At the narrow tip of each of a robot's four tracks, a T10 toothed belt turns back round this part, which only guides it; 80 a year, running in mud at about 180 rpm. The belt's cords lie on a radius of 46.2 mm there, its tooth tips 3.4 mm further in, and a central guide rib 10 mm wide reaches 7.4 mm in from the cords. It turns on two 12 × 28 × 8 mm ball bearings, whose inner rings are held 18 mm apart by a sleeve with a 23.2 mm collar, inside a fork with a 36 mm gap and a 1 mm shim at each side; the belt can pull with 1.1 kN in all.

Since it drives nothing, the belt can run on its tooth tips, and the part stays a plain turned roller with no teeth to mill. Acetal suits that: it is light, doesn't corrode and wears the belt little.

The rim is 85.5 mm across, which puts the cords on their radius. A groove 12 mm wide and 76.5 mm across the bottom leaves the guide rib 1 mm at each side and 0.5 mm underneath, so the rib steers the belt and carries no load.

It is 34 mm wide, the fork's gap less two shims. Each end has a seat 8 mm deep for a bearing. The seats are 27.9 mm, 0.1 under the ring, as plastic gives more than metal. 1.1 kN on two seats of 28 × 8 mm is 2.5 MPa.

Between them a 24 mm bore leaves shoulders for the outer rings and passes the sleeve's collar.

CAD program (OpenSCAD, mm):

```openscad
// Idler.

$fn = 192;

IDLER_BEARING = [12, 28, 8];
PLASTIC_TIGHT = 0.1;
LEAD_IN = 0.5;
BELT_PITCH = 10;
IDLER_R = 29 * BELT_PITCH / 2 / PI;
BELT_TIP = -3.4;
BELT_RIB = -7.4;
RIB_GROOVE = 12;
IDLER_W = 34;
IDLER_BORE = 24;
CHAMFER = 1;

outer = IDLER_BEARING[1] - PLASTIC_TIGHT;
width = IDLER_BEARING[2];
d = 2 * (IDLER_R + BELT_TIP);
groove_d = 2 * (IDLER_R + BELT_RIB) - 1;
side = IDLER_W / 2;

// The face to revolve about z, as (radius, z).
module half_section() {
    polygon([
        [outer / 2, -side + LEAD_IN],
        [outer / 2 + LEAD_IN, -side],
        [d / 2 - CHAMFER, -side],
        [d / 2, -side + CHAMFER],
        [d / 2, -RIB_GROOVE / 2],
        [groove_d / 2, -RIB_GROOVE / 2],
        [groove_d / 2, RIB_GROOVE / 2],
        [d / 2, RIB_GROOVE / 2],
        [d / 2, side - CHAMFER],
        [d / 2 - CHAMFER, side],
        [outer / 2 + LEAD_IN, side],
        [outer / 2, side - LEAD_IN],
        [outer / 2, side - width],
        [IDLER_BORE / 2, side - width],
        [IDLER_BORE / 2, width - side],
        [outer / 2, width - side]
    ]);
}

rotate_extrude() half_section();
```
